A robot's touch screen hangs in front of its chest on two brackets; this one is on the robot's left. Datum: centre plane, robot axis, and the top of the steel shoulder beam.

The beam has M5 threads 43 mm left of centre, 80 and 116 mm ahead of the axis. The screen's rear plate leans back 10 degrees. Its two M4 holes are 50 mm left: the upper one 211 mm ahead and 48 above the datum, the lower one 228 ahead and 50 below. In between, about 160 mm ahead, the bracket passes a window in the chest shell that reaches 68 mm left, 57 up and 25 down.

When somebody leans on the screen's top left corner, this bracket takes about 360 N downward, 214 mm ahead of the axis. Indoors, 100 a year.

The load is a bending one in a vertical plane, so I put a sheet on edge in that plane: 3 mm S235, laser-cut, with two bends, zinc plated. One flange turns toward the centre against the screen plate, leaning with it; a foot turns the same way onto the beam. The web's outer face is 63 mm from centre, 5 mm inside the window.

Just ahead of the foot the web is about 41 mm deep. There 360 N × 82 mm = 29.5 N m over 3 × 41²/6 = 840 mm³ gives 35 MPa.

The foot is the weak place. It reaches from 70 to 126 mm ahead, and its screws sit 17 mm from the web. Tipping about its front edge, they pull with some 800 N together: 800 × 17 over 56 × 3²/6 = 84 mm³ is about 160 MPa, against a yield of 235. The rear screw takes most of that pull, so the stress beside it is higher: the foot needs a load test, and thinner sheet is out.

The part in build123d (millimetres):

```python
"""Left screen bracket. The robot faces -x and its left is -y; the origin is on its axis at the floor, 1122 below the top of the shoulder beam."""

import functools
import math
from build123d import *

KEEP = Mode.INTERSECT
SIDES = (-1, 1)  # left, right
SCREEN_X, SCREEN_Z, SCREEN_LEAN = -240, 1137, 10
CLEAR = {2.2: 2.6, 3: 3.4, 4: 4.5, 5: 5.5, 6: 6.6, 8: 9}
BEAM_Z = 1117
BEAM_T = 5
BEAM_TOP = BEAM_Z + BEAM_T
BRACKET_T = 3
GLASS_Y = -12
MODULE = (432, 250, 21)
CARRIER_PLATE = (450, 240, 2)
VESA = 100
CHEEK_Y, CHEEK_H, CHEEK_FOOT, CHEEK_HOLES = 63, 124, (-126, -70, 30), [(x, y) for x in (-116, -80) for y in (-43, 43)]


def sin(angle):
    return math.sin(math.radians(angle))


def cos(angle):
    return math.cos(math.radians(angle))


def facing(origin, lean, way=-1):
    """A panel that looks forward (way -1) or back (1) and leans by so many degrees: x to the right as one faces it, y up, z out."""
    return Plane(origin, x_dir=(0, way, 0), z_dir=(way * cos(lean), 0, sin(lean)))


SCREEN = facing((SCREEN_X, 0, SCREEN_Z), SCREEN_LEAN)


def corners(x, y, centre=(0, 0)):
    """The corners of a rectangle of these half sizes; two points if one of them is 0."""
    return sorted({(centre[0] + i * x, centre[1] + j * y) for i in SIDES for j in SIDES})


def holes(points, d, depth=None, on=Plane.XY):
    """Plain holes, or tapped ones at their major diameter; through, or so deep to both sides of the plane."""
    with Locations(on):
        with Locations(*points):
            Hole(d / 2, depth)


def bent(points, thickness):
    """The section of a sheet whose middle runs through the points, bent at an inner radius of one thickness."""
    with BuildSketch() as strip:
        with BuildLine():
            FilletPolyline(*points, radius=1.5 * thickness)
        trace(line_width=thickness)
    return strip.sketch


VESA_SCREWS = corners(VESA / 2, VESA / 2, (0, GLASS_Y))
BRACKET_FACE = MODULE[2] + CARRIER_PLATE[2]


@functools.cache
def make_right_screen_bracket():
    middle, face = CHEEK_Y - BRACKET_T / 2, -BRACKET_FACE - BRACKET_T / 2
    front, back, inner = CHEEK_FOOT
    fold = BEAM_TOP + 2 * BRACKET_T
    side_view = [SCREEN.from_local_coords((0, GLASS_Y + y * CHEEK_H / 2, z)) for y, z in ((1, 0), (-1, 0), (-1, -42))]
    with BuildPart() as bracket:
        angle = bent([(-middle, -220), (-middle, face), (-inner, face)], BRACKET_T)
        extrude(SCREEN.location * Pos(0, GLASS_Y, 0) * (Plane.XZ * angle), amount=CHEEK_H / 2, both=True)
        with BuildSketch(Plane.XZ):
            Polygon(*[(p.X, p.Z) for p in side_view], (front - 6, fold), (back, fold), (back, side_view[0].Z), align=None)
        extrude(amount=2 * CHEEK_Y, both=True, mode=KEEP)
        foot = bent([(middle, fold + 2), (middle, BEAM_TOP + BRACKET_T / 2), (inner, BEAM_TOP + BRACKET_T / 2)], BRACKET_T)
        extrude(Plane.YZ.offset(front) * foot, amount=back - front, dir=(1, 0, 0))
        holes(CHEEK_HOLES, CLEAR[5], 5, Plane.XY.offset(BEAM_TOP))
        holes(VESA_SCREWS, CLEAR[4], 5, SCREEN.offset(-BRACKET_FACE))
    return bracket.part


piece = make_right_screen_bracket()

with BuildPart() as twin:
    add(piece.mirror(Plane.XZ))

result = twin.part
```
